- Stiffens the open cabinet frame of a delivery robot against sideways pushes. At about 100 N at the top, 1,000 high, the loaded robot tips, so that is the hardest push.
- Heights from the floor; plan from the robot's centre.
- At each side it meets two vertical faces at x ±186, with M4 threads at y −33 and y 160, at heights 350 and 530.
- At the back it meets two flanges at y 207, with M4 nuts at x ±60, at heights 301 and 634.
- A plastic compartment fills the space within.
- Ribs of the side covers stop at x ±188.2 at heights 375 and 465.
- Indoors, hidden. 3,000 a year.

A thin sheet loaded in its own plane is stiff, so one U-shaped sheet round the sides and back does the work of several diagonal struts. It is 1.5 mm 5052-H32, laser cut and bent twice, which leaves 0.7 mm to the covers' ribs.

The U is 220 mm high, from 330 to 550, enough to take both rows of side screws. The back flanges lie above and below that, so a tongue 150 mm wide runs from 292 to 643 on the back. Its free length above the U is the weakest place. If the frame pivots at the lower flanges, the upper ones take 100 x 699 / 333 = 210 N. Over 84 mm that is 17.6 N m, and on 150 x 1.5 mm about 3 MPa. Strength is no issue; the sheet is there for stiffness.

That leaves room for a 120 mm round window in each of the three faces, which saves weight and keeps a wide band of sheet all round.

The part in FreeCAD (millimetres):

```python
"""Brace. Wraps sides and back of the lower compartment, and makes a box of the four uprights, the floor and the shelf."""

import FreeCAD as App
import Part
from FreeCAD import Vector

CX = 140
R_CABINET = 67
SIDE_X = CX + R_CABINET
SHEET, BEND_R = 2, 2
FLOOR_TOP = 282
SHELF_TOP = 615
DOORS = {"upper": dict(spine_x=197)}
COMPARTMENTS = {"upper": (SHELF_TOP, 315), "lower": (FLOOR_TOP, 235)}
LINER_BOSS_Z = 19
BACK_FLANGE_Y = 205
CARRIER_Z = 600
CARRIER_SCREW_Y = -33
CARRIER_SCREWS = [CARRIER_Z + z for z in (-250, -70, 70, 250)]
REAR_POST = (177, 160)
BRACE_T, BRACE_ZS, BRACE_SCREW_X, BRACE_WINDOW = 1.5, (CARRIER_SCREWS[0] - 20, CARRIER_SCREWS[1] + 20), 60, 120
CARRIAGE = (27, 45, 13)
CLEAR = {3: 3.4, 4: 4.5, 5: 5.5, 6: 6.6, 8: 9}
SIDES = (-1, 1)


def rounded_block(half_width, y_range, z_range, radius, rounded):
    """A block centred on x = 0; the edges whose centre passes the test are rounded."""
    (y0, y1), (z0, z1) = y_range, z_range
    block = Part.makeBox(2 * half_width, y1 - y0, z1 - z0, Vector(-half_width, y0, z0))
    return block.makeFillet(radius, [e for e in block.Edges if rounded(e.CenterOfMass)])


def rail_face(name):
    """x of the upright's face that carries that door's rail."""
    return DOORS[name]["spine_x"] - CARRIAGE[2]


def brace_screws(name):
    return [(side * BRACE_SCREW_X, COMPARTMENTS[name][0] + LINER_BOSS_Z) for side in SIDES]


x, back, (low, high) = rail_face("upper") + SHEET, BACK_FLANGE_Y + SHEET, BRACE_ZS
front, middle, screws = CARRIER_SCREW_Y - 7, (low + high) / 2, brace_screws("lower") + brace_screws("upper")


def back_upright(centre):
    """True for the two vertical edges at the back of a block."""
    return centre.y > back - 0.01 and abs(centre.z - middle) < 0.01


# sheet bent around the back corners
outside = rounded_block(x + BRACE_T, (front, back + BRACE_T), (low, high), BEND_R + BRACE_T, back_upright)
inside = rounded_block(x, (front - 1, back), (low - 1, high + 1), BEND_R, back_upright)
brace = outside.cut(inside)

# tongue up to the shelf and down to the floor
tongue = rounded_block(
    BRACE_SCREW_X + 15,
    (back, back + BRACE_T),
    (screws[0][1] - 9, screws[-1][1] + 9),
    5,
    lambda centre: abs(centre.y - back - BRACE_T / 2) < 0.01,
)
brace = brace.fuse(tongue).removeSplitter()

# screw holes and windows
holes = []
for diameter, centres in (
    (CLEAR[4], [(y, z) for y in (CARRIER_SCREW_Y, REAR_POST[1]) for z in CARRIER_SCREWS[:2]]),
    (BRACE_WINDOW, [((CARRIER_SCREW_Y + REAR_POST[1]) / 2, middle)]),
):
    for y, z in centres:
        holes.append(Part.makeCylinder(diameter / 2, 2 * SIDE_X, Vector(-SIDE_X, y, z), Vector(1, 0, 0)))
for diameter, centres in ((CLEAR[4], screws), (BRACE_WINDOW, [(0, middle)])):
    for hole_x, z in centres:
        holes.append(Part.makeCylinder(diameter / 2, BRACE_T + 2, Vector(hole_x, back - 1, z), Vector(0, 1, 0)))
for hole in holes:
    brace = brace.cut(hole)

result = brace
Part.show(result)
```
